- Small wheel at the rear of a robot's water tank; it keeps the tank's base off the floor.
- Datum: the wheel's axis, level, 6 mm above the floor.
- Opening in the base: 5 mm wide, 13 mm long.
- Bearings: at each side a rib from 2.6 to 5 mm off centre, with an upright slot 2.2 mm wide whose floor is 1.1 mm below the axis. The slots run out through the ribs; the room beyond ends 8 mm off centre.
- Ribs of the tank's upper half come down to 1.2 mm above the axis, from 2.7 to 4.9 mm off centre.
- Load: up to 15 N as the robot is set down. Speed 0.3 m/s.
- Always wet, with fine grit. Number needed: 300,000 a year.

It runs wet and without grease in plastic slots. A steel pin would be one more piece to fit and could rust, so wheel and axle are one moulding of acetal, which barely swells in water.

The height of the axis gives the 12 mm diameter. The wheel is 4 mm wide, which leaves 0.5 mm to each side of the opening, and its edges are chamfered by 0.6 mm.

The trunnions are 2 mm thick and 9.6 mm long overall. The floor's load presses them up against the tank's ribs. Each takes 7.5 N about 1.75 mm from the wheel's face: 13 N mm on a section modulus of 0.785 mm³ gives 17 MPa, which acetal carries.

The wheel drops into its slots from above, and the tank's upper half closes them.

The model, in CadQuery:

```python
"""Tail wheel. The origin is at its middle; z runs along its axis, which lies level in the robot."""

import cadquery as cq

TAIL_R = 6.0

wheel = (
    cq.Workplane("XY")
    .circle(TAIL_R)
    .extrude(2, both=True)
    .edges("%CIRCLE")
    .chamfer(0.6)
)
wheel = wheel.union(cq.Workplane("XY").circle(2 / 2).extrude(4.8, both=True))

result = wheel
```
